We need the outer skin of a small round maze robot, to keep walls away from its wheels and wiring. One a year.

Take the middle of the deck's underside as datum, 53 mm above the floor. The deck is a disc 208.9 mm across and 4 mm thick, and the skin wraps round its edge. Three range sensors behind it look out ahead. Their beams cross the skin within 15 degrees of the front, 4 to 12 mm below the datum, and nothing may cover them.

A name card is fastened to the skin at two places, 39 degrees each side of the front and 30 mm above the datum. Each place takes two 0.5 mm wires, 12 mm apart, on a line that slopes down at 45 degrees away from the front.

Stay at least 20 mm off the floor and reach at least 30 mm above the deck. Loads are light brushes against walls, indoors. Our sheet stock is at most 650 mm long.

The skin carries almost nothing, so 0.5 mm white card is enough: cut flat with its openings, then rolled. At 210 mm outside diameter it slips over the deck with 0.05 mm to spare all round.

It is 62 mm high, from 26 mm below the datum to 36 mm above it. That leaves 27 mm to the floor and gives the deck's edge a wall on both sides.

The slot spans 90 degrees, well beyond the beams, and is 20 mm high, with its top edge level with the deck's underside. The 6 mm of card left below it keeps the ring whole across the front, though it is the softest place.

A closed ring would need 658 mm of card. I leave 14 degrees open at the back, which brings the blank to about 633 mm and within the sheet; a separate strip must bridge the gap. The card's wires get 0.8 mm holes, cut with the blank.

CAD program (OpenSCAD, mm):

```openscad
// Band. Origin: the middle of its lower edge, 26 mm below the datum; the front is -y. BAND_Z and CARD_Z are heights over the floor.

$fn = 96;

CARD_T = 0.5;
BAND_D = 210;
BAND_H = 62;
BAND_Z = 27;
BAND_R = BAND_D / 2;
BAND_FN = 360;
SLOT_ARC = 90;
SLOT_H = 20;
SLOT_UP = 6;
SEAM_GAP = 14;
CARD_LAP = 12;
CARD_Z = BAND_Z + BAND_H - CARD_LAP;
STAPLE_W = 12;
STAPLE_HOLE = 0.8;
LOW_STAPLES = [for (side = [-1, 1]) [side * 39, CARD_Z + CARD_LAP / 2, -side * 45]];

function row(count, pitch) = [for (k = [0 : count - 1]) (k - (count - 1) / 2) * pitch];

// Revolves a profile about the band's axis, starting at that angle from the front toward +x.
module radial(angle, arc) {
    rotate([0, 0, angle - 90])
        rotate_extrude(angle = arc, $fn = BAND_FN)
            children();
}

// On the outside of the name card, which lies over the band; z points outward.
module staple_place(angle, z, slant) {
    rotate([0, 0, angle])
        translate([0, -BAND_R - CARD_T, z])
            rotate([90, 0, 0])
                rotate([0, 0, slant])
                    children();
}

module staple_holes(staples, bottom) {
    for (staple = staples, x = row(2, STAPLE_W))
        translate([0, 0, -bottom])
            staple_place(staple[0], staple[1], staple[2])
                translate([x, 0, -4 * CARD_T])
                    cylinder(d = STAPLE_HOLE, h = 4 * CARD_T);
}

module band() {
    difference() {
        radial(-180 + SEAM_GAP / 2, 360 - SEAM_GAP)
            translate([BAND_R - CARD_T, 0])
                square([CARD_T, BAND_H]);
        // the range sensors look through this slot
        radial(-SLOT_ARC / 2, SLOT_ARC)
            translate([BAND_R - 2 * CARD_T, SLOT_UP])
                square([3 * CARD_T, SLOT_H]);
        staple_holes(LOW_STAPLES, BAND_Z);
    }
}

band();
```
